The battery of a small quadcopter needs a flat seat on top of the frame. Datum: aircraft centre, x left, y aft, in mm.

- Below lies a flat top plate, which reaches at least 23.5 mm to each side of the centre line from y = -58 to y = 80. Button heads stand on it at (±20, -46.5), (±24, 29) and (±23.5, 86), each 5.7 mm across and 1.65 mm high. The battery must not touch them, and a driver must reach them.
- The top plate's seven windows stay open. Corners of the side windows, mirrored: (3, 44), (13.5, 32), (13.5, 56) and (3, -2), (15.5, -18), (15.5, 13). Centre windows: (0, 49), (±9, 62); (0, 5), (±13, 22), (0, 39); (0, -35), (±12.5, -25), (0, -9). Corner radius 1.
- The battery weighs 550 g, brings its own strap and presses with up to 27 N.
- 500 a year. Low mass and cost, dry weather.

The screw heads set the thickness. They stand 1.65 mm high, so a 2 mm sheet holds the battery 0.35 mm above them. Phenolic laminate, routed, is light and cheap enough for a plain spacer.

The seat lies on the top plate over its whole face, so the 27 N passes straight through in compression. It has no screw holes. It is meant to be bonded, which also makes the two sheets bend as one.

The outline runs from y = -42 to y = 72, between the front and the rear heads. It is up to 47 mm wide and narrows to 39 to 41 mm from y = 20 on, which leaves 1.5 mm beside the heads at y = 29. Every head stays open to a driver.

The seven windows repeat those below, corner for corner, so no edge of this sheet hangs over an opening.

The model, in FreeCAD:

```python
"""Battery deck."""

import math

import FreeCAD as App
import Part
from FreeCAD import Vector

DECK_T = 2
DECK_EDGE = [(14, -42, 2), (22.5, -34, 2), (23.5, 12, 2), (19.5, 20, 3), (20.5, 72, 2)]
DECK_WINDOWS = [[(3, 44, 1), (13.5, 32, 1), (13.5, 56, 1)], [(3, -2, 1), (15.5, -18, 1), (15.5, 13, 1)]]
DECK_CENTRE_WINDOWS = [[(0, 49, 1), (9, 62, 1)], [(0, 5, 1), (13, 22, 1), (0, 39, 1)], [(0, -35, 1), (12.5, -25, 1), (0, -9, 1)]]


def rounded(rows):
    """A face through rows of (x, y, corner radius)."""
    if sum(a[0] * b[1] - b[0] * a[1] for a, b in zip(rows, rows[1:] + rows[:1])) < 0:
        rows = rows[::-1]
    arcs = []
    for before, (x, y, radius), after in zip(rows[-1:] + rows[:-1], rows, rows[1:] + rows[:1]):
        corner = Vector(x, y, 0)
        back = (Vector(before[0], before[1], 0) - corner).normalize()
        ahead = (Vector(after[0], after[1], 0) - corner).normalize()
        inward = (back + ahead).normalize()
        half_angle = back.getAngle(ahead) / 2
        setback = radius / math.tan(half_angle)
        middle = corner + inward * (radius / math.sin(half_angle) - radius)
        arcs.append(Part.Arc(corner + back * setback, middle, corner + ahead * setback))
    edges = []
    for arc, following in zip(arcs, arcs[1:] + arcs[:1]):
        edges.append(arc.toShape())
        edges.append(Part.LineSegment(arc.EndPoint, following.StartPoint).toShape())
    return Part.Face(Part.Wire(edges))


def other_side(rows):
    return [(-x, *rest) for x, *rest in rows]


def whole(half):
    """The outline that is symmetric about x = 0, from its left half."""
    return half + other_side([row for row in half if row[0]])[::-1]


def windows(beside, centred):
    return [rounded(rows) for rows in (*beside, *map(other_side, beside), *map(whole, centred))]


up = Vector(0, 0, DECK_T)
plate = rounded(whole(DECK_EDGE)).extrude(up)
plate = plate.cut([window.extrude(up) for window in windows(DECK_WINDOWS, DECK_CENTRE_WINDOWS)])

result = plate
Part.show(result)
```
